- Houses a robot joint: motor, gears, board, output bearing.
- Datum: output axis at the back; tail +x.
- Bracket behind: six M5 on a 52 mm circle at ±67.5°, ±112.5°, ±157.5°; 3 mm dowels (0, ±22). Leads enter centrally, 15 mm bore.
- Cover: seam z = 40, 64 mm spigot 3.5 deep, a 2 mm bearing plate beneath; eight M2, one 2 mm dowel.
- Lower bushes: 4 mm at (27.1, -17.4); 4.5 at (33.8, -10.1); 5.5 at (35, 2.8) and (29.8, 17.9).
- Output gear 57.6 mm across.
- Motor: 18 mm, at (35, -22), on a plate at z = 14.6.
- Board on the floor; sockets face -y at y = -1.7, x = 48 to 70, with plugs outside.
- Lamp window round the tail; bezel round the sockets.
- Lead anchor: two M2.5 beside the plugs.
- 38 N m peak; 2.4 W motor heat plus the board's. Indoors.
- 250 yearly.

Heat, bush positions and bearing support all point to one stiff metal body, so I mill it from solid 6061-T6 and anodise it red. One piece holds the lower bushes, the board's dowels and the cover's seat in true position.

The plan is round at the output, with a long tail for the sockets and a short lobe for the motor. The notch between them keeps the plugs inside the outline. Walls are 1.8 mm, but 1.3 mm where the motor comes closest to the lobe's round corner, with 3 mm fins at 3.5 mm pitch.

The floor is 2.6 mm under the board, but 1.6 mm under the sockets' pins and at the 24 mm recess round the bore, and 1.4 mm under the motor. It is 5.5 mm at the M5 threads and 4.85 to 5.5 mm at the bushes, whose flanges are partly sunk. Near the top a ledge carries the bearing plate. Below it an undercut thins the wall to 1.5 mm, which saves weight but needs a T-shaped cutter. Other inside corners suit an 8 mm cutter.

The cable bore has a 1.5 mm rounded lip, so the leads do not chafe.

The part in build123d (millimetres):

```python
"""Thick case."""

from collections import namedtuple
from functools import cache
from math import acos, atan2, cos, degrees, dist, hypot, radians, sin, sqrt, tan
from build123d import *

def polar(radius, angle, centre=(0, 0)):
    return (centre[0] + radius * cos(radians(angle)), centre[1] + radius * sin(radians(angle)))


def bearing_of(a, b):
    """The direction from a to b, in degrees."""
    return degrees(atan2(b[1] - a[1], b[0] - a[0]))


def meet(a, ra, b, rb):
    """The point ra from a and rb from b, to the right of the line from a to b."""
    d = dist(a, b)
    return polar(ra, bearing_of(a, b) - degrees(acos((ra**2 + d**2 - rb**2) / (2 * ra * d))), a)


LEAD = 0.3  # lead-in of seats and bores
PIN_D = 3
DOWEL_PRESS = 0.02  # the holes that hold 3 mm dowels are reamed with undersize dowel reamers; all dowels are set with retaining compound
Size = namedtuple("Size", "name height fin_foot fin_ramp sill springs gear_w wheel_w motor_l")
THICK = Size("Thick", 45, 8, 1, 9, 6, 8.4, 7.2, 16.5)
CASE_R, TAIL_X, TAIL_R, LOBE_X, LOBE_R, NOTCH_Y, WALL = 33.5, 73, 20, 47.5, 15, -3.5, 1.8
HUB_PROUD = 1.5
COVER_T = 3.5
BOSS_R = 2.5
BACK_EDGE = 0.5
RIM_BOSSES = [polar(34.3, a) for a in (117, 154, -154, -117)] + [(16, 34)]
INNER_BOSSES = [(17, -30), (44.7, -7.3), (49, 29.6)]
COVER_DOWEL = (44, 30)
DOWEL_OUT = 2
DOWEL_HOLE = 4.6
COVER_THREAD, COVER_HOLE, POST_THREAD, POST_HOLE = 7.2, 8, 4.7, 5.5
FIN_T, FIN_H, FIN_PITCH, FIN_END, FIN_RAMP = 1.4, 3, 3.5, 0.8, 5
FIN_ROWS = [(90, 0, 7), (90, -33.5, 8), (135.5, 0, 4), (180, 0, 7), (224.5, 0, 4), (270, 14, 15)]  # way they face, middle of the row, count
WINDOW_X = 51.6
MOUNT_HOLES = [polar(26, 67.5 + 45 * k) for k in range(6)]
CASE_PINS = [(0, -22), (0, 22)]
BORE = 15
BACK_RECESS_D, BACK_RECESS, BACK_HOLE_D, BACK_HOLE = 24, 1, 2.4, 2
LIP_R = 1.5  # the leads enter over this rounded lip of the case, and keep off the end of the turning tube
FLOOR, LOBE_FLOOR, SHELF, BEZEL_SILL, GEAR_ROOM_R, MOUNT_BOSS_R, CUTTER_R = 2.6, 1.4, 5.5, 4, 30, 4.2, 4.1
LEDGE_T, UNDERCUT_R = 2.5, 32  # under its ledge the finned wall is thin
LEDGE_ENDS, PIN_ROOM, PIN_ROOM_DEEP = (19.5, 14), (48.5, 70.3, -1, 14), 1  # x up to which the wall carries the bearing plate, on the motor's side and the other; room under the sockets' pins
RETAINER_T = 2
SPIGOT_D = 64
SPIGOT_H = 3.5
Mesh = namedtuple("Mesh", "module pinion wheel shift")
FIRST_MESH = {"Slow": Mesh(0.3, 10, 51, 0.4), "Middle": Mesh(0.3, 17, 44, 0.2), "Fast": Mesh(0.3, 31, 30, 0)}
SECOND, THIRD, FOURTH, LAST = Mesh(0.3, 12, 54, 0.3), Mesh(0.4, 13, 52, 0.3), Mesh(0.5, 13, 51, 0.3), Mesh(0.8, 17, 70, 0)
END_PLAY = 0.1


def span(mesh):
    return mesh.module * (mesh.pinion + mesh.wheel) / 2


MOTOR_AT = (35, -22)
MOTOR_D = 18
MOTOR_ROOM = 0.4
SHAFT_4 = polar(span(LAST), 31)
SHAFT_3 = polar(span(FOURTH), -71, SHAFT_4)
SHAFT_2 = polar(span(THIRD), -95.5, SHAFT_3)
SHAFT_1 = meet(SHAFT_2, span(SECOND), MOTOR_AT, span(FIRST_MESH["Slow"]))
Bush = namedtuple("Bush", "bore d length flange flange_t")
SMALL_BUSH, MIDDLE_BUSH, LARGE_BUSH = Bush(2, 4, 2, 5, 0.5), Bush(3, 4.5, 3.25, 7, 0.75), Bush(4, 5.5, 3.25, 9, 0.75)
BUSH_BOSS_R, BUSH_ROOM, FLANGE_PLAY, BUSH_RIB = 3.85, 0.6, 0.2, 2.5
GEAR_GAP = 0.5  # between faces that pass over each other; the end play of two shafts leaves 0.3 of it
BUSH_TOP, FLANGE_ROOM_R = SHELF + SMALL_BUSH.flange_t, LARGE_BUSH.flange / 2 + FLANGE_PLAY
WHEEL_3_Z, WHEEL_3_W, WHEEL_2_W, WHEEL_1_W = BUSH_TOP + END_PLAY, 3, 1.9, 1.6
WHEEL_2_Z = WHEEL_4_Z = WHEEL_3_Z + WHEEL_3_W + GEAR_GAP
WHEEL_1_Z = WHEEL_2_Z + WHEEL_2_W + GEAR_GAP
LARGE_BUSH_Z, MIDDLE_BUSH_Z = BUSH_TOP - LARGE_BUSH.flange_t, WHEEL_3_Z - GEAR_GAP - MIDDLE_BUSH.flange_t
GEAR_PLATE_Z = WHEEL_1_Z + WHEEL_1_W + GEAR_GAP + SMALL_BUSH.flange_t
GEAR_PLATE_POSTS = [(23, -28.5), (43.6, -15)]
BOARD_SCREWS = [(0, -26.6), (0, 26.6), (67.6, 16)]
SOCKET_FACE = NOTCH_Y + WALL
ANCHOR_SCREWS = [(-15.5, 2.6), (-8.5, 2.6)]
ANCHOR_THREAD = 5.8
ANCHOR_HOLE = 6.6
CENTRE_LOW = (Align.CENTER, Align.CENTER, Align.MIN)


def seam(size):
    return size.height - HUB_PROUD - COVER_T


def ring_z(size):
    """Underside of the output bearing."""
    return seam(size) - SPIGOT_H


def ledge_z(size):
    return ring_z(size) - RETAINER_T


def block(x0, x1, y0, y1, radius=0):
    with BuildSketch() as plan:
        with Locations(((x0 + x1) / 2, (y0 + y1) / 2)):
            RectangleRounded(x1 - x0, y1 - y0, radius) if radius else Rectangle(x1 - x0, y1 - y0)
    return plan.sketch


def polygon(points):
    with BuildSketch() as plan:
        with BuildLine():
            Polyline(*points, close=True)
        make_face()
    return plan.sketch


def as_milled(plan, radius):
    """What a cutter of that radius reaches of a pocket."""
    with BuildSketch() as pocket:
        add(plan)
        offset(amount=-radius)
        offset(amount=radius)
    return pocket.sketch


def at_z(z, plan):
    return Pos(0, 0, z) * plan


def turned(profile):
    """A ring or shaft from its half section, as (diameter, z)."""
    with BuildPart() as piece:
        revolve(Plane.XZ * polygon([(d / 2, z) for d, z in profile]), Axis.Z)
    return piece.part


def blind(d, depth, drill=None, drilled=None):
    """A blind hole down from z = 0; a thread of d is drilled deeper at its core size."""
    drill, drilled = drill or d, drilled or depth
    steps = [(d, -depth), (drill, -depth)] if drill < d else []
    return turned([(0, 0), (d, 0), *steps, (drill, -drilled), (0, -drilled - drill / 2 * tan(radians(20)))])


def seat(d, depth):
    """A flat-bottomed seat down from z = 0, with its lead-in."""
    return turned([(0, 0), (d + 2 * LEAD, 0), (d, -LEAD), (d, -depth), (0, -depth)])


@cache
def case_plan(inset=0):
    """Round at the output, with a long lobe for the sockets and a short one for the motor."""
    r, tail, lobe, notch = CASE_R - inset, TAIL_X - inset, LOBE_X - inset, NOTCH_Y + inset
    with BuildSketch() as plan:
        with BuildLine():
            CenterArc((0, 0), r, 90, 180)
            Line((0, -r), (LOBE_X - LOBE_R, -r))
            CenterArc((LOBE_X - LOBE_R, LOBE_R - CASE_R), LOBE_R - inset, -90, 90)
            Polyline((lobe, LOBE_R - CASE_R), (lobe, notch), (tail, notch), (tail, CASE_R - TAIL_R))
            CenterArc((TAIL_X - TAIL_R, CASE_R - TAIL_R), TAIL_R - inset, 0, 90)
            Line((TAIL_X - TAIL_R, r), (0, r))
        make_face()
    return plan.sketch


def wall_at(way, across):
    """How far out the wall stands, in the way that a row of fins faces."""
    x = {90: -across, 270: across}.get(way, -abs(across))
    corner = x - (LOBE_X - LOBE_R) if way == 270 else 0
    return sqrt(CASE_R**2 - x**2) if x < 0 else CASE_R - LOBE_R + sqrt(LOBE_R**2 - corner**2) if corner > 0 else CASE_R


def fins():
    """Each fin: the way it faces, its place across that way, and the wall there."""
    for way, middle, count in FIN_ROWS:
        for k in range(count):
            across = middle + (k - (count - 1) / 2) * FIN_PITCH
            yield way, across, wall_at(way, across)


def groove_floors():
    """Each groove where the wall is round: its way, its two sides and its floor, which is flat."""
    half = (FIN_PITCH - FIN_T) / 2
    for way, across in sorted({(way, across + side * FIN_PITCH / 2) for way, across, _ in fins() for side in (-1, 1)}):
        sides = [across - half, across + half]
        heights = [wall_at(way, side) for side in sides]
        if 0.05 < abs(heights[0] - heights[1]) < 1:
            for x, y in [polar(hypot(*boss), bearing_of((0, 0), boss) - way) for boss in RIM_BOSSES]:
                if x > 0 and abs(y - across) < FIN_PITCH / 2 + BOSS_R:  # the last groove runs out against a boss
                    sides.append(y)
                    heights.append(x + sqrt(max(BOSS_R**2 - (abs(y - across) - half) ** 2, 0)))
            yield way, min(sides), max(sides), max(heights) + 0.05


def fin_outline(size):
    """(height above the wall, z) along a fin's crest."""
    return [(FIN_END, size.fin_foot), (FIN_H, size.fin_foot + size.fin_ramp), (FIN_H, seam(size) - FIN_RAMP), (FIN_END, seam(size))]


@cache
def gear_room(posts=False):
    """The inside of the case, above the gear plate's posts or between them."""
    with BuildSketch() as room:
        add(case_plan(WALL))
        add(block(-2 * CASE_R, LEDGE_ENDS[0], -CASE_R, 0) + block(-2 * CASE_R, LEDGE_ENDS[1], 0, CASE_R), mode=Mode.SUBTRACT)
        Circle(GEAR_ROOM_R)
        with Locations(MOTOR_AT):
            Circle(MOTOR_D / 2 + MOTOR_ROOM)
        with Locations(*INNER_BOSSES, COVER_DOWEL, *(GEAR_PLATE_POSTS if posts else [])):
            Circle(BOSS_R - 0.1, mode=Mode.SUBTRACT)
    return as_milled(room.sketch, CUTTER_R)


@cache
def board_well():
    """The recess for the board: a ring round the bore, a neck between the two large bushes, and the tail."""
    with BuildSketch() as well:
        add(gear_room())
        add(polygon([(MOUNT_HOLES[-1][0], -CASE_R), (TAIL_X, -CASE_R), (TAIL_X, SOCKET_FACE), (SHAFT_3[0], SOCKET_FACE), SHAFT_2, SHAFT_1, MOUNT_HOLES[-1]]), mode=Mode.SUBTRACT)
        with Locations(SHAFT_1, SHAFT_2):
            Circle(SMALL_BUSH.d / 2 + 2, mode=Mode.SUBTRACT)
        add(polygon([MOUNT_HOLES[0], SHAFT_4, *[(x, y + BUSH_RIB) for x, y in (SHAFT_4, MOUNT_HOLES[0])]]), mode=Mode.SUBTRACT)  # a rib ties the last bush to a mounting screw
        for spot in MOUNT_HOLES:
            with Locations(Location((*spot, 0), (0, 0, bearing_of((0, 0), spot)))):
                SlotCenterPoint((5, 0), (0, 0), 2 * MOUNT_BOSS_R, mode=Mode.SUBTRACT)
        with Locations(SHAFT_3, SHAFT_4):
            Circle(BUSH_BOSS_R, mode=Mode.SUBTRACT)
    return as_milled(well.sketch, CUTTER_R - 0.05)


@cache
def lobe_well():
    """Lightens the floor under the motor."""
    with BuildSketch() as well:
        add(gear_room(True))
        offset(amount=-0.5)
        add(block(SHAFT_1[0], TAIL_X, -CASE_R, SHAFT_2[1]), mode=Mode.INTERSECT)
        with Locations(SHAFT_1, SHAFT_2, (LOBE_X - ANCHOR_HOLE + 2, ANCHOR_SCREWS[0][0])):
            Circle(SMALL_BUSH.d / 2 + 2, mode=Mode.SUBTRACT)
    return as_milled(well.sketch, CUTTER_R)


LOWER_BUSHES = [(SMALL_BUSH, [SHAFT_1], SHELF), (MIDDLE_BUSH, [SHAFT_2], MIDDLE_BUSH_Z), (LARGE_BUSH, [SHAFT_3, SHAFT_4], LARGE_BUSH_Z)]  # with the height of the flange's underside


def back_mouth():
    """Half section of the recess in the back and of the bore through the floor."""
    with BuildSketch() as section:
        add(block(0, BACK_RECESS_D / 2, 0, BACK_RECESS) + block(0, BORE / 2, 0, FLOOR))
        fillet(section.vertices().sort_by_distance((BORE / 2, BACK_RECESS))[0], LIP_R)
    return section.sketch


def make_case(size):
    top = seam(size)
    with BuildPart() as case:
        extrude(case_plan(), top)
        with Locations(*RIM_BOSSES):
            Cylinder(BOSS_R, top, align=CENTRE_LOW)
        chamfer([e for e in case.edges().group_by(Axis.Z)[0] if abs(e.center().Y - NOTCH_Y) > 0.1], BACK_EDGE)
        blade = Plane.XZ * polygon([(-1, size.fin_foot), *fin_outline(size), (-1, top)])
        extrude([(Rot(0, 0, way) * Pos(wall, across) * blade).face() for way, across, wall in fins()], FIN_T / 2, both=True)
        floors = [Rot(0, 0, way) * block(floor - FIN_H, floor, *sides).face() for way, *sides, floor in groove_floors()]
        extrude([at_z(size.fin_foot, floor) for floor in floors], top - size.fin_foot)
        extrude(at_z(GEAR_PLATE_Z, gear_room()), top, mode=Mode.SUBTRACT)
        extrude(at_z(SHELF, gear_room(True)), top, mode=Mode.SUBTRACT)
        extrude(at_z(FLOOR, board_well()), top, mode=Mode.SUBTRACT)
        extrude(at_z(LOBE_FLOOR, lobe_well()), top, mode=Mode.SUBTRACT)
        with Locations((0, 0, SHELF)):
            Cylinder(UNDERCUT_R, ledge_z(size) - LEDGE_T - SHELF, align=CENTRE_LOW, mode=Mode.SUBTRACT)
        extrude(at_z(FLOOR, block(*PIN_ROOM, CUTTER_R)), -PIN_ROOM_DEEP, mode=Mode.SUBTRACT)
        with Locations((0, 0, top)):  # takes the cover's spigot; its ledge carries the bearing plate
            add(seat(SPIGOT_D, top - ledge_z(size)), mode=Mode.SUBTRACT)
        extrude(at_z(size.sill, block(WINDOW_X, TAIL_X + 1, NOTCH_Y - 1, CASE_R + 1)), top, mode=Mode.SUBTRACT)  # for the lamp window
        extrude(at_z(BEZEL_SILL, block(LOBE_X, TAIL_X - WALL, NOTCH_Y - 1, NOTCH_Y + 8)), top, mode=Mode.SUBTRACT)  # for the bezel
        revolve(Plane.XZ * back_mouth(), Axis.Z, mode=Mode.SUBTRACT)
        with Locations(*MOUNT_HOLES):
            Cylinder(5 / 2, SHELF, align=CENTRE_LOW, mode=Mode.SUBTRACT)
        with Locations(*BOARD_SCREWS):
            Cylinder(2 / 2, FLOOR, align=CENTRE_LOW, mode=Mode.SUBTRACT)
        with Locations(*[(*p, top) for p in RIM_BOSSES + INNER_BOSSES]):
            add(blind(2, COVER_THREAD, 1.6, COVER_HOLE), mode=Mode.SUBTRACT)
        with Locations(*[(*p, GEAR_PLATE_Z) for p in GEAR_PLATE_POSTS]):
            add(blind(2, POST_THREAD, 1.6, POST_HOLE), mode=Mode.SUBTRACT)
        with Locations((*COVER_DOWEL, top)):
            add(blind(2, 6 - DOWEL_OUT, 1.9, DOWEL_HOLE), mode=Mode.SUBTRACT)
        with Locations(*[Location((*p, 0), (180, 0, 0)) for p in RIM_BOSSES + INNER_BOSSES[:1]]):
            add(blind(BACK_HOLE_D, BACK_HOLE), mode=Mode.SUBTRACT)
        with Locations(*CASE_PINS):
            Cylinder((PIN_D - DOWEL_PRESS) / 2, FLOOR, align=CENTRE_LOW, mode=Mode.SUBTRACT)
        with Locations(*[Location((LOBE_X, *p), (0, 90, 0)) for p in ANCHOR_SCREWS]):
            add(blind(2.5, ANCHOR_THREAD, 2.05, ANCHOR_HOLE), mode=Mode.SUBTRACT)
        for bush, shafts, z in LOWER_BUSHES:
            with Locations(*[(*p, z) for p in shafts]):
                if z < SHELF:
                    Cylinder(FLANGE_ROOM_R, SHELF - z, align=CENTRE_LOW, mode=Mode.SUBTRACT)
                add(seat(bush.d, bush.length + BUSH_ROOM), mode=Mode.SUBTRACT)
    return case.part


@cache
def make_thick_case():
    return make_case(THICK)


result = make_thick_case()
```
